A robot arm stands on a small frame inside a sheet-metal body. Design the upright that joins the frame's two 10 mm plates.

The plates' inner faces are 205 mm apart. Four uprights stand at x = ±150, y = ±65 from the frame's centre. At each of these points both plates have one countersunk hole for an M8 × 25 screw, driven from outside. The upper plate ends 17 mm beyond the upright's axis in x and 20 mm in y.

The arm can tilt the frame with 82 N m in any direction and twist it about the vertical with 82 N m. It weighs about 12 kg with its load. The place is dry. We use 240 uprights a year.

Each end offers one M8 screw on the axis, so the post needs a threaded core and square ends. A 30 × 30 slot profile in 6063-T6 comes with that section. It is only sawn to 205 mm, and its 6.8 mm core is tapped M8 at both ends. The thread is 18 mm deep, and the screw enters by 25 - 10 = 15.

Twist is the worst load. The posts stand √(150² + 65²) = 163 mm from the centre, so each takes 82/(4 × 0.163) = 126 N sideways. Held at both ends, it bends with 126 × 0.205/2 = 13 N m. The push comes at an angle to the sides, where the section modulus is about 2,600 mm³, which gives 5 MPa.

A fore-and-aft tilt adds 82/(2 × 0.13) = 315 N along a post, under 1 MPa. Strength is therefore no issue. The length matters more: all four are cut to one stop, so that the plates lie parallel.

CAD program (CadQuery, mm):

```python
"""Frame post. It stands on z = 0, with the origin on its own axis and not at the frame's centre."""

import math
import cadquery as cq

HULL_TOP = 392
SHEET = 2  # deck and body
DECK_Z = HULL_TOP + SHEET
RAIL_H = 16
RAIL_TOP = DECK_Z + RAIL_H
SLOT_LIP = 3
FLOOR_T = 3
BODY_Z = RAIL_TOP + FLOOR_T
BODY_TOP = 640
FRAME_T = 10
POST = 30
POST_L = BODY_TOP - SHEET - BODY_Z - 2 * FRAME_T


def sin(degrees):
    return math.sin(math.radians(degrees))


def cos(degrees):
    return math.cos(math.radians(degrees))


def t_slot(x, top):
    """Groove for slot-6 nuts."""
    half = [(3.1, top), (3.1, top - SLOT_LIP), (5.75, top - SLOT_LIP), (5.75, top - 7), (3.5, top - 9.5)]
    return [(x + u, v) for u, v in half] + [(x - u, v) for u, v in half[::-1]]


POST_SIDE = [(POST / 2, POST / 2 - 1), (POST / 2 - 1, POST / 2), *[(u, v) for u, v in t_slot(0, POST / 2) if v > 7]]
POST_SECTION = [(u * cos(a) - v * sin(a), u * sin(a) + v * cos(a)) for a in range(0, 360, 90) for u, v in POST_SIDE]
POST_BORE, POST_THREAD = 6.8, 18

result = (
    cq.Workplane("XY")
    .polyline(POST_SECTION)
    .close()
    .extrude(POST_L)
    .faces(">Z")
    .workplane(origin=(0, 0, POST_L))
    .hole(POST_BORE)
    .faces(">Z")
    .workplane(origin=(0, 0, POST_L))
    .hole(8, POST_THREAD)
    .faces("<Z")
    .workplane(origin=(0, 0, 0))
    .hole(8, POST_THREAD)
)
```
